- Oil-tight housing of a 15:1 worm gearbox. Datum: output axis x, worm axis y, 63 mm below; origin at the wheel's centre.
- Wheel: 104 diameter, 26 wide; enters from −x.
- Cover: joint at x = −38.5, pilot 109 reaching x = −30, eight M6 at (y, z) = (±58, ±16) and (±16, ±58).
- Output, +x: bearing 75 x 16, outer end with shim at x = 46; seal 65 x 8 from x = 47; face at 53 with spigot 80 to 56, eight M8 on 95.
- Worm, tip diameter 36.3: fixed bearing 62 x 14 from y = 50; flange joint at y = 72, four M6 on 74; floating bearing 52 x 15 from y = −60 to −45, with a 52 x 7 end cap outside it.
- Brackets: three M8 a side, at (−31, 58), (58, 31), (−58, −31) on −x; y reversed on +x.
- Loads: 120 Nm, worm thrust 2.5 kN both ways, 2,080 N sideways at the output.
- 0.3 litre of oil; hosed daily. 20,000 a year.

The case must hold two crossed axes and let a large wheel in from one side. I die cast it in aluminium A380 with three slides, bore and face it from four sides, tap it and paint it.

- The wheel chamber widens toward the cover, so its core draws out through the 109 mm opening.
- The worm tunnel narrows from both ends to 39 mm, which clears the thread by 1.35 mm. Outside, it is waisted to 47 mm, so the wall there is about 3.5 to 4 mm.
- Drum and tunnel cut into each other, which opens the mesh and lets oil pass.
- Two rims carry the bracket bosses, and the one at the cover takes six of its eight screws; the lower two have bosses of their own. Two shallower ribs stiffen the drum between them.
- Seats have about 0.5 mm of stock, and screw holes are cored before drilling.
- The floating bearing's seat runs 1 mm past it, so the bearing can slide inward when the aluminium outgrows the steel worm.
- An M10 x 1 filler sits on the motor side, 12 mm above the output axis.

The two worm seats are bored from opposite ends, so their alignment depends on the fixture.

The part in build123d (millimetres):

```python
"""Case."""

from collections import namedtuple
from functools import cache
from math import atan2, cos, degrees, radians, sin, tan
from build123d import *

CENTRES = 63
STOCK, DRAFT = 0.5, 1.5  # machining stock and draft of the die castings
PITCH = {4: 0.7, 5: 0.8, 6: 1, 8: 1.25, 10: 1, 20: 1.5}  # M10 is the fine thread of the oil plug; 4, 5 and 20 aren't used here
Size = namedtuple("Size", "d D w")
B6009 = Size(45, 75, 16)
B6007 = Size(35, 62, 14)
B6304 = Size(20, 52, 15)
OUTPUT_SEAL = Size(45, 65, 8)
FACE_X, SPIGOT_X, SPIGOT_R, RING_R, RING_PCD, BOSS_R = 53, 56, 40, 43, 95, 6.5
BEARING_X = 30
SEAT_X = 46
DRUM_R, RIM_HALF, RIM_KNEE, RIM_IN, RIM_OUT, RIM_LOW = 57, 64.5, 37.5, 31.5, 36, -39.6
LOBE_Y, LOBE_Z = 42.7, -44.5  # the rims' lower front corners
JOINT_X = 38.5
COVER_R = 59.5
EAR_HALF = 22.5
BOSS_END = 19.5
BOSS_L = 14.5
PILOT_R = 54.5
PILOT_X = 30
COVER_THREAD = 6
SCREW_FAR, SCREW_NEAR, PAD_FAR, PAD_NEAR, FAR_PAD_X, BRIDGE_Z = 58, 16, 58, 31, 39.5, 52
RIB_X, RIB_KNEE, LABEL_Y, LABEL_PAD = 10, (36, 54.5), -58.5, (34, 1)
NOSE_Y, NOSE_R, NOSE_L, LUG_OFFSET, LUG_R, LUG_L = -70, 30.5, 29, 23.5, 5.2, 10
INPUT_Y, INPUT_R, WAIST_R, FLANGE_SCREW_R = 72, 35.5, 23.5, 37
FAR_BEARING_Y, INPUT_BEARING_Y, PLUG_Y, PLUG_Z = -60, 50, 63, 12
X, Y, Z = Vector(1, 0, 0), Vector(0, 1, 0), Vector(0, 0, 1)
WORM_AXIS = Vector(0, 0, -CENTRES)
BOTH = (-1, 1)


def circle_of(radius, count, start=0):
    return [(radius * cos(radians(start + k * 360 / count)), radius * sin(radians(start + k * 360 / count))) for k in range(count)]


def corners(a, b):
    return [(i * a, j * b) for i in BOTH for j in BOTH]


Bore = namedtuple("Bore", "at along d depth tapped", defaults=[False])
COVER_SCREWS = corners(SCREW_FAR, SCREW_NEAR) + corners(SCREW_NEAR, SCREW_FAR)
PADS = [(-PAD_NEAR, PAD_FAR), (PAD_FAR, PAD_NEAR), (-PAD_FAR, -PAD_NEAR)]  # the far side has them turned about z
RING_HOLES = [Bore(Vector(FACE_X, y, z), -X, 8, 12, True) for y, z in circle_of(RING_PCD / 2, 8)]
NEAR_HOLES = [Bore(Vector(-JOINT_X, y, z), X, d, 13, True) for d, spots in ((COVER_THREAD, COVER_SCREWS), (8, PADS)) for y, z in spots]
FAR_HOLES = RING_HOLES + [Bore(Vector(FAR_PAD_X, -y, z), -X, 8, 13, True) for y, z in PADS]
INPUT_HOLES = [Bore(WORM_AXIS + (x, INPUT_Y, z), -Y, 6, 14, True) for x, z in circle_of(FLANGE_SCREW_R, 4)]
INPUT_CORES = [h._replace(depth=17.5) if h.at.Z > 1 - CENTRES else h for h in INPUT_HOLES]  # the top one's boss runs down to the drum, so its core is deeper, but stays blind
OIL_HOLE = Bore(Vector(0, PLUG_Y, PLUG_Z), -Y, 10, 14, True)
TOP_PORT, FRONT_PORT = Bore(Vector(0, 0, DRUM_R + 4.5), -Z, 7, 4), Bore(Vector(0, LABEL_Y - 0.5, -23.5), Y, 7, 5)
NOSE_HOLES = [Bore(WORM_AXIS + (x, NOSE_Y, z), Y, 5.2, 21 if z > 0 else 7.5) for x, z in corners(LUG_OFFSET, LUG_OFFSET)]
CASE_POCKETS = ([Bore(Vector(RIM_OUT, -k * 47.5, k * 33), -X, 4.5, 13) for k in BOTH] + [Bore(Vector(-JOINT_X, k * 48.5, k * 31.5), X, 3.4, 12) for k in BOTH]
                + [Bore(Vector(RIM_OUT, -PAD_NEAR - 1, PAD_FAR - 1), -X, 7, 13)])  # in the roots of the pads' bosses


def shape(points):
    """A flat outline; a third number rounds that corner."""
    with BuildSketch() as flat:
        with BuildLine():
            Polyline([p[:2] for p in points], close=True)
        make_face()
        for p in points:
            if len(p) > 2:
                fillet(flat.vertices().sort_by_distance(p[:2])[0], p[2])
    return flat.sketch if flat.face().normal_at().Z > 0 else Sketch([-flat.face()])


def turned(axis, points, at=(0, 0, 0)):
    """The section (radius, station) revolved about an axis."""
    plane = Plane(at, x_dir=Y if abs(axis.X) else X, z_dir=(Y if abs(axis.X) else X).cross(axis))
    with BuildPart() as body:
        with BuildSketch(plane):
            add(shape(points))
        revolve(axis=Axis(at, axis))
    return body.part


def post(at, along, radius, length, edge=0.0, draft=DRAFT):
    """A round boss with its top at `at`, growing with draft toward its foot."""
    return turned(along, [(0, 0), (radius, 0, edge) if edge else (radius, 0), (radius + length * tan(radians(draft)), -length), (0, -length)], at)


def drafted(sketch, plane, height, angle=DRAFT):
    """The sketch raised from a plane, narrowing as it goes."""
    prisms = [Solid.extrude(face, Z * height) for face in sketch.faces()]
    return plane.location * Part([prism.draft(prism.faces().filter_by(lambda f: abs(f.normal_at().Z) < 0.5), Plane.XY, angle) for prism in prisms])


@cache
def plain_block(length, width, height, crown, edge):
    grow = 2 * height * tan(radians(DRAFT))
    with BuildPart() as body:
        with BuildSketch(mode=Mode.PRIVATE) as foot:
            Rectangle(length + grow, width + grow)
        add(drafted(foot.sketch, Plane.XY.offset(-height), height))
        if crown:
            fillet(body.edges().filter_by(Axis.X).group_by(Axis.Z)[-1], crown)
        fillet([e for e in body.edges() if abs(e.center().X) > length / 4 and e.center().Z > 0.1 - height], edge)
    return body.part


def block(at, along, length, width, height, crown=0.0, edge=1.2, lengthwise=X):
    """A drafted block with its top at `at`; crown rounds its two long edges."""
    return Plane(at, x_dir=lengthwise, z_dir=along).location * plain_block(length, width, height, crown, edge)


def drill_depth(hole):
    return round(hole.depth + 1.5 * PITCH[hole.d] + 0.1, 1) if hole.tapped else hole.depth


def drill_size(hole):
    return round(hole.d - PITCH[hole.d] + 0.01, 1) if hole.tapped else hole.d


def drilled(holes):
    tail = lambda h: [(drill_size(h) / 2, h.depth), (drill_size(h) / 2, drill_depth(h))] if h.tapped else []
    return [turned(h.along, [(0, -1), (h.d / 2, -1), (h.d / 2, h.depth), *tail(h), (0, drill_depth(h))], h.at) for h in holes]


def cored(holes, stock=0.3, deeper=0):
    """Tapered cast holes; the stock is drilled out afterwards."""
    pin = lambda r, depth: [(0, -STOCK - 0.1), (r, -STOCK - 0.1), (r - depth * tan(radians(2)), depth), (0, depth)]
    return [turned(h.along, pin(drill_size(h) / 2 - stock, h.depth + deeper), h.at) for h in holes]


def room(axis, contour, toward=0, at=(0, 0, 0)):
    """What lies between a turned contour and the radius `toward`."""
    return turned(axis, [*contour, (toward, contour[-1][1]), (toward, contour[0][1])], at)


def cut(*tools):
    add(tools, mode=Mode.SUBTRACT)


RING_FACE = [(SPIGOT_R - 0.5, SPIGOT_X), (SPIGOT_R, SPIGOT_X - 0.5), (SPIGOT_R, FACE_X)]
OUTPUT_BORE = [(B6009.D / 2 + 0.8, BEARING_X), (B6009.D / 2, BEARING_X + 0.8), (B6009.D / 2, SEAT_X),
               (OUTPUT_SEAL.D / 2, SEAT_X), (OUTPUT_SEAL.D / 2, SPIGOT_X - 0.8), (OUTPUT_SEAL.D / 2 + 0.8, SPIGOT_X)]
OUTPUT_CORE = [(B6009.D / 2 - 0.25, BEARING_X), (B6009.D / 2 - 0.55, SEAT_X - 0.3),
               (OUTPUT_SEAL.D / 2 - 0.45, SEAT_X - 0.3), (OUTPUT_SEAL.D / 2 - 0.25, SPIGOT_X)]
CHAMBER = [(0, -JOINT_X - 1), (PILOT_R - 0.35, -JOINT_X - 1), (PILOT_R - 1.6, RIM_IN + 0.5, 2.5),
           (42, RIM_IN + 0.5), (41.5, BEARING_X), *OUTPUT_CORE, (0, SPIGOT_X)]
NOSE_SEAT_Y = FAR_BEARING_Y + B6304.w + 1
TUNNEL = [(0, NOSE_Y), (B6304.D / 2 - 0.3, NOSE_Y), (B6304.D / 2 - 0.8, NOSE_SEAT_Y - STOCK),
          (23.5, NOSE_SEAT_Y - STOCK), (23.2, -31.5), (20.1, -31.5), (19.5, 0), (20.2, 36), (28.2, 36),
          (28.5, INPUT_BEARING_Y + STOCK), (B6007.D / 2 - 0.75, INPUT_BEARING_Y + STOCK), (B6007.D / 2 - 0.3, INPUT_Y + STOCK), (0, INPUT_Y + STOCK)]


def output_hub(foot):
    """The ring of eight bosses and the spigot, the same on case and cover."""
    top = FACE_X + STOCK
    with BuildPart() as hub:
        with BuildSketch(mode=Mode.PRIVATE) as star:
            Circle(RING_R + (top - foot) * tan(radians(DRAFT)))
            with PolarLocations(RING_PCD / 2 - 4, len(RING_HOLES)):
                SlotCenterToCenter(8, 2 * (BOSS_R + (top - foot) * tan(radians(DRAFT))))
            fillet(star.vertices().filter_by(lambda v: Vector(v).length < RING_R + 1), 4)
        add(drafted(star.sketch, Plane.YZ.offset(foot), top - foot))
        add(turned(X, [(0, top), (SPIGOT_R + STOCK, top), (SPIGOT_R + 0.4, SPIGOT_X), (0, SPIGOT_X)]))
    return hub.part


def cover_outline(shrink=0.0):
    with BuildSketch() as plan:
        Circle(COVER_R - shrink)
        for turn in (0, 90):
            RectangleRounded(2 * (RIM_HALF - shrink), 2 * (EAR_HALF - shrink), 4, rotation=turn)
        fillet(plan.vertices().filter_by(lambda v: Vector(v).length < COVER_R + 0.1), 2)
    return plan.sketch


def web(rear, front, section, blend, size):
    """A pair of rims or ribs round the drum: tapered discs cut to an outline behind and before the axis."""
    with BuildPart() as body:
        add(turned(X, section))
        with BuildSketch(Plane.YZ):
            add(shape(rear + [(-p[0], *p[1:]) for p in front[::-1] if p[0]]))
        extrude(amount=RIM_OUT + 1, mode=Mode.INTERSECT)
        blend([e for side in body.faces().sort_by(SortBy.AREA)[-2:] for e in side.outer_wire().edges()], size)
    return [body.part, body.part.mirror(Plane.YZ)]


def corner_boss(x, side):
    """A boss that follows the knee of a rim and stands off the drum."""
    outline = [(PAD_NEAR - 6.5, BRIDGE_Z - 1.5), (PAD_NEAR - 6, RIM_HALF, 1.5), (RIM_KNEE, RIM_HALF, 6),
               (RIM_KNEE + 4, RIM_HALF - 4, 1.5), (RIM_KNEE + 4.3, BRIDGE_Z, 1), (PAD_NEAR - 5, BRIDGE_Z - 0.6)]
    with BuildPart() as body:
        with BuildSketch(Plane.YZ.offset(x)):
            add(shape([(side * y, *rest) for y, *rest in outline]))
        extrude(amount=BOSS_L, both=True)
        add(block((x, side * PAD_NEAR, RIM_HALF + 2), Z, BOSS_L, 40, 20), mode=Mode.INTERSECT)
    return body.part


def nose_outline(depth, foot):
    """The nose seen from the front, so far behind its face; the foot carries the two lower lugs."""
    grow = depth * tan(radians(DRAFT))
    low = -LUG_OFFSET - LUG_R - grow
    with BuildSketch() as nose:
        Circle(NOSE_R + grow)
        with Locations([(s * LUG_OFFSET, LUG_OFFSET) for s in BOTH]):
            Circle(LUG_R + grow)
        if foot:
            side = [(-low, low, LUG_R), (-low, low + 2 * LUG_R + 0.3, LUG_R - 0.5), (20, low + 2 * LUG_R + 0.8)]
            add(shape([(0, -NOSE_R - grow - 0.6, 50), *side, *[(-p[0], *p[1:]) for p in side[::-1]]]))
        fillet(nose.vertices().filter_by(lambda v: abs(v.Y) > 1 and abs(Vector(v).length - NOSE_R - grow) < 0.001), 1.5)
    return nose.sketch


def tunnel():
    """The worm's tunnel, waisted under the wheel."""
    with BuildPart() as body:
        add(drafted(nose_outline(LUG_L, True), Plane.XZ.offset(-NOSE_Y - LUG_L), LUG_L))
        fillet(body.faces().sort_by(Axis.Y)[0].edges(), 1)
        add(drafted(nose_outline(NOSE_L + 4, False), Plane.XZ.offset(-NOSE_Y - NOSE_L), NOSE_L - LUG_L))
        add(turned(Y, [(0, NOSE_Y + NOSE_L), (NOSE_R + 0.5, NOSE_Y + NOSE_L), (WAIST_R, -24, 8), (WAIST_R, 28, 4),
                       (INPUT_R + 0.7, 35, 4), (INPUT_R, INPUT_Y + STOCK), (0, INPUT_Y + STOCK)]))
    return Location(WORM_AXIS) * body.part


@cache
def case_casting():
    rim = [(RIM_KNEE, RIM_HALF, 6), (RIM_HALF, RIM_KNEE, 6), (RIM_HALF, RIM_LOW + 0.6, 2.5), (38, RIM_LOW), (20, RIM_LOW + 1)]  # the low corner backs a pad
    lobed = [*rim[:2], (RIM_HALF, LOBE_Z + 0.4, 7), (LOBE_Y - 0.3, LOBE_Z, 1.5), (LOBE_Y - 0.6, RIM_LOW + 5)]
    rib = [(0, DRUM_R + 3.5, 50), (*RIB_KNEE, 6), (DRUM_R + 0.8, 16, 3), (30, -20, 3)]
    boss_x, between = BOSS_END + BOSS_L / 2, Vector(0, -(SCREW_NEAR + PAD_NEAR) / 2, DRUM_R - 0.3)
    with BuildPart() as case:
        # Wheel drum, with a rim at each end and two ribs
        add(turned(X, [(0, -RIM_OUT + 0.5), (DRUM_R - 0.3, -RIM_OUT + 0.5), (DRUM_R + 0.5, 0), (DRUM_R - 0.3, RIM_OUT - 0.5), (0, RIM_OUT - 0.5)]))
        add(web(rim, lobed, [(0, RIM_IN - 2.8), (80, RIM_IN + 1.3), (80, RIM_OUT), (0, RIM_OUT)], fillet, 1.2))
        add(web(rib, rib, [(0, RIB_X - 5), (70, RIB_X - 1.1), (70, RIB_X + 1.1), (0, RIB_X + 5)], chamfer, 0.7))  # crests chamfered
        # Worm tunnel, waisted under the wheel, with its lugs and ribs
        add(tunnel())
        add([post(h.at + Y * STOCK, Y, BOSS_R, 27 if h.depth > 14 else 19) for h in INPUT_CORES])
        add([block((s * 28.5, 2, -CENTRES - 11), s * X, 84, 2.5, 12, edge=1, lengthwise=Y) for s in BOTH])
        # Webs that tie the rims' lower lobes to the nose
        add([block((RIM_IN - 1.5, 2 - RIM_HALF, RIM_LOW - 1), -Y, 8, 2.5, 20, edge=0.8)]
            + [block((s * (RIM_OUT - 0.5), -LOBE_Y, LOBE_Z + 3.4), s * X, 7, 2.9, 11, edge=0.8, lengthwise=Z) for s in BOTH]
            + [block((s * (RIM_OUT - 0.6), 1.7 - LOBE_Y, RIM_LOW + 0.5), s * X, 4, 4.5, 19, edge=0.5, lengthwise=Z) for s in BOTH])
        # Label pad, blind ports on top and in front, and the filler behind
        add([block((0, LABEL_Y, LABEL_PAD[1]), -Y, 2 * RIM_IN + 2, LABEL_PAD[0], 9, 1.5),
             post(TOP_PORT.at, Z, 7, 8, 1.5), post(FRONT_PORT.at, -Y, 6.5, 13, 1.2),
             block(FRONT_PORT.at + (0, 0.4, -5.5), -Y, 8, 5, 13, edge=1, lengthwise=Z), post(OIL_HOLE.at + Y * STOCK, Y, 9, 14, 0.8)])
        # Bosses behind the rims, for the cover screws and the side pads; those of the pads run down to the drum
        add([post((-JOINT_X - STOCK, s * SCREW_NEAR, -SCREW_FAR), -X, BOSS_R - 0.3, 20) for s in BOTH]
            + [block((-boss_x, s * SCREW_NEAR, RIM_HALF), Z, BOSS_L, 2 * BOSS_R, 14, 4) for s in BOTH]
            + [block((-boss_x, s * RIM_HALF, z), s * Y, BOSS_L, 2 * BOSS_R, 14, 3 if z > 0 else 5.5) for s, z in corners(1, SCREW_NEAR)]
            + [block((s * boss_x, -s * RIM_HALF, PAD_NEAR), -s * Y, BOSS_L, 2 * BOSS_R, 24, 4) for s in BOTH]
            + [block((s * boss_x, s * RIM_HALF, -PAD_NEAR), s * Y, BOSS_L, 2 * BOSS_R, 24, 5.5) for s in BOTH]
            + [block(between - X * (boss_x + 1), Z, BOSS_L, 5, 6, edge=1).rotate(Axis.X, turn) for turn in (-90, 0, 90)]
            + [corner_boss(x * boss_x, y) for x, y in ((-1, -1), (1, -1), (1, 1))])
        # Cover seat with its side pads
        with BuildSketch(Plane.YZ.offset(-JOINT_X - STOCK)):
            add(cover_outline(0.3))
            with Locations((0, RIM_LOW + 1)):
                Rectangle(2 * RIM_HALF, 30, align=(Align.CENTER, Align.MAX), mode=Mode.SUBTRACT)
            Circle(DRUM_R - 0.5)
            for y, z in PADS:
                with Locations((y, z)):
                    Circle(BOSS_R - 0.3)
                add(shape([(56, -11.2), (65.1, -5.9), (65.1, 5.9), (56, 11.2)]).rotate(Axis.Z, degrees(atan2(z, y))))
        extrude(amount=4.5)
        add([output_hub(RIM_OUT - 1), *[post((FAR_PAD_X + STOCK, -y, z), X, BOSS_R - 0.3, 6) for y, z in PADS]])
        # Cored rooms and holes
        cut(turned(X, CHAMBER), turned(Y, TUNNEL, WORM_AXIS),
            *cored(NEAR_HOLES[:8], deeper=2), *cored([OIL_HOLE._replace(depth=6)]), *cored(NEAR_HOLES[8:] + FAR_HOLES, deeper=4),
            *cored(INPUT_CORES), *cored([*NOSE_HOLES, *CASE_POCKETS, TOP_PORT, FRONT_PORT], 0))
    return case.part


PILOT_BORE = [(76, -JOINT_X - 1), (76, -JOINT_X), (PILOT_R + 0.8, -JOINT_X), (PILOT_R, 0.8 - JOINT_X), (PILOT_R, 1 - PILOT_X)]
INPUT_BORE = [(B6007.D / 2, INPUT_BEARING_Y), (B6007.D / 2, INPUT_Y - 0.8), (B6007.D / 2 + 0.8, INPUT_Y), (50, INPUT_Y), (50, INPUT_Y + 1)]
NOSE_BORE = [(B6304.D / 2 + 0.8, NOSE_Y), (B6304.D / 2, NOSE_Y + 0.8), (B6304.D / 2, NOSE_SEAT_Y)]
SPOT_FACES = [h._replace(d=18, depth=0, tapped=False) for h in FAR_HOLES[8:]] + [OIL_HOLE._replace(d=20, depth=0, tapped=False)]

with BuildPart() as case:
    add(case_casting())
    cut(room(X, PILOT_BORE), room(X, OUTPUT_BORE),
        room(X, RING_FACE, 58), room(Y, INPUT_BORE, at=WORM_AXIS), room(Y, NOSE_BORE, at=WORM_AXIS),
        *[post(h.at, h.along, h.d / 2, 1, draft=0) for h in SPOT_FACES], *drilled(NEAR_HOLES + FAR_HOLES + INPUT_HOLES + [OIL_HOLE]))

result = case.part
```
